Two aluminium blocks of a gripper must go back together in exactly the same place after each service. Four screws clamp them and take the load; your part only locates, one at each of two opposite corners, so 3,000 a year.

Its seats are 5 H7 bores facing each other on one axis. From the lower block's face, the lower seat goes 2.5 deep. The upper block's face is 0.15 above, and its seat goes 3 deep from there. An M3 bolt must pass through along the same axis. The joint is dry, indoors, and opened by hand.

A locating piece that is pushed in and out of aluminium by hand should have a hard, smooth skin and a close diameter. I turn it from 42CrMo4, harden it and grind it centreless to 4.98 mm, a close running fit in 5 H7. That leaves 0.02 to 0.032 mm of play in each seat, so the upper block can shift by up to 0.064 mm in all. To bring it back to the same place, push it the same way each time while the four screws are tightened.

The two seats and the gap add up to 5.65 mm. At 5.3 mm long the sleeve can't hold the blocks apart, and it still enters both seats by more than 2 mm. The 3.3 mm bore passes the M3 bolt and leaves a wall of 0.84 mm. Both outer ends have a 0.3 mm chamfer, so it finds the seat without shaving the edge, and it can go in either way up.

CAD program (OpenSCAD, mm):

```openscad
// Centring sleeve. The origin is the middle of its lower end, on the floor of the lower seat, 2.5 below the lower block's face.

$fn = 96;

lead_in = 0.3;
// 5 H7 and the sleeves in the joint
inner_seat_d = 5;
sleeve_play = 0.02;
sleeve_bore = 3.3;
sleeve_l = 5.3;

eps = 0.01;

module sleeve() {
    r = (inner_seat_d - sleeve_play) / 2;

    difference() {
        union() {
            cylinder(h = lead_in, r1 = r - lead_in, r2 = r);
            translate([0, 0, lead_in])
                cylinder(h = sleeve_l - 2 * lead_in, r = r);
            translate([0, 0, sleeve_l - lead_in])
                cylinder(h = lead_in, r1 = r, r2 = r - lead_in);
        }
        translate([0, 0, -eps])
            cylinder(h = sleeve_l + 2 * eps, d = sleeve_bore);
    }
}

sleeve();
```
